Twelve of these carry the rods of a fast pick robot, 360 a year. Each screws into an M8 thread, 16 mm deep, in the flat end of an aluminium lug, and holds a 16 mm ball with its centre 25 mm from that face. An open plastic-lined cup, 21 mm in outside diameter, is pulled onto the ball from the far side and covers it to 1 mm short of the equator; it turns freely round the stud, swings at least 29° to either side, runs dry, and can load the ball across the stud with 600 N.

A dry plastic cup lasts only on a hard, smooth ball, so I turn the stud in one piece from 420 stainless, harden it and grind the ball.

The neck is 8 mm, blended into the ball with a 1.6 mm radius. That leaves the ball's surface free to within 36° of the stud's axis; a cup swung 45° needs it only to 52°. At the neck's root, 600 N × 9 mm gives 107 MPa. From there a cone widens to a 16 mm collar, which follows the growing bending moment.

At the lug the moment is 600 × 25 = 15 N·m. The broad shoulder takes it, not the thread, as long as the screw is tightened to about 6 kN, which is 200 MPa in the 6.2 mm relief behind the thread. Two flats, 14 mm apart, take the spanner for that. The stem is 13 mm long, so it never touches the bottom of the hole.

The model, in build123d:

```python
"""Ball stud."""

from build123d import *

BALL_GAP = 104
LUG_L = 54
BALL, NECK, STUD_D, STUD_FLATS, STUD_COLLAR = 16, 8, 16, 14, 5
STUD_CONE, NECK_FILLET = 16, 1.6
STUD_L = (BALL_GAP - LUG_L) / 2  # shoulder to the ball's centre
STUD_THREAD = 8
STUD_THREAD_L = 13
STUD_RELIEF = (6.2, 2.5)
LOW = (Align.CENTER, Align.CENTER, Align.MIN)


def turned(*points):
    """The half section through (radius, z) points, ready to revolve about Z."""
    with BuildSketch(Plane.XZ) as half:
        with BuildLine():
            Polyline(*points, close=True)
        make_face()
    return half.sketch


def stud_head(stock=0):
    """The half section of the stud above its shoulder: collar, cone, neck and ball, with stock on the ball."""
    ball = BALL / 2 + stock
    with BuildSketch() as half:
        Polygon((0, 0), (STUD_D / 2, 0), (STUD_D / 2, STUD_COLLAR), (NECK / 2, STUD_CONE), (NECK / 2, STUD_L), (0, STUD_L), align=None)
        with Locations((0, STUD_L)):
            Circle(ball)
        split(bisect_by=Plane.YZ)
        fillet([v for v in half.vertices() if abs(v.X - NECK / 2) < 0.01 and v.Y > STUD_CONE], NECK_FILLET)
    return half.sketch


relief, relief_l = STUD_RELIEF
r = STUD_THREAD / 2
with BuildPart() as stud:
    revolve(Plane.XZ * stud_head(), Axis.Z)
    revolve(turned((0, -STUD_THREAD_L), (r - 1, -STUD_THREAD_L), (r, 1 - STUD_THREAD_L), (r, -relief_l), (relief / 2, -relief_l), (relief / 2, 0), (0, 0)), Axis.Z)
    with PolarLocations(STUD_FLATS / 2 + 2, 2):
        Box(4, STUD_D, 2 * STUD_COLLAR, align=LOW, mode=Mode.SUBTRACT)

result = stud.part
```
